On each side of a walking toy, a leg slides and swings on a shoulder screw, and this piece carries that screw on the torso. It lies against a flat wooden backing 24 mm long, 9 mm high and 4 mm thick, with 1.8 mm pilot holes at its centre and 8.2 mm either side; the outer two take 2.3 mm tapping screws with 7 mm washer heads, and the middle one takes the 2.3 mm shoulder screw, which presses a 5 mm spacer on the piece's outer face. Plates stand 12 mm ahead of and behind the centre, a stalled motor pushes the shoulder screw sideways with about 4 N at 4.3 mm outside the piece, and a pupil fits it with a screwdriver; 40,000 a year.

A pupil has to clamp this bar flat, so its outer holes must not catch the thread. I make them 2.5 mm for the 2.3 mm screws: the heads then pull the bar down on the backing. The middle hole is a 1.8 mm pilot, because there the bar should add its own 2 mm of bite close to where the leg pushes. The sideways load is 4 N × 4.3 mm = 17 N mm at the bar's face, small for a screw held by bar and backing together.

It is laser-cut from 2 mm plywood, 23.4 by 9 mm. The length leaves 0.3 mm to the plate at each end, and the two outer screws keep it from turning. The outer holes lie 3.5 mm from the ends, so a 7 mm washer head just stays on the wood. The height matches the backing, and the corners have a 2 mm radius.

CAD program (CadQuery, mm):

```python
"""Shoulder bar. Lies between the face plates and is clamped on the backing; the shoulder screw bites in its middle."""

import cadquery as cq

PLY = 2
END_PLAY = 0.3  # at each end of what lies between the face plates
PILOT_D, CLEAR_D = 1.8, 2.5  # holes in which a screw bites, or through which it clamps
SIDE_W = 24
BAR_L, BAR_H, BAR_R, BAR_EDGE = SIDE_W - 2 * END_PLAY, 9, 2, 3.5
BAR_SCREW_X = BAR_L / 2 - BAR_EDGE

bar = (
    cq.Workplane("XY")
    .rect(BAR_L, BAR_H)
    .extrude(PLY)
    .edges("|Z")
    .fillet(BAR_R)
    .faces(">Z")
    .workplane(origin=(0, 0, PLY))
    .hole(PILOT_D)
    .pushPoints([(-BAR_SCREW_X, 0), (BAR_SCREW_X, 0)])
    .hole(CLEAR_D)
)

result = bar
```
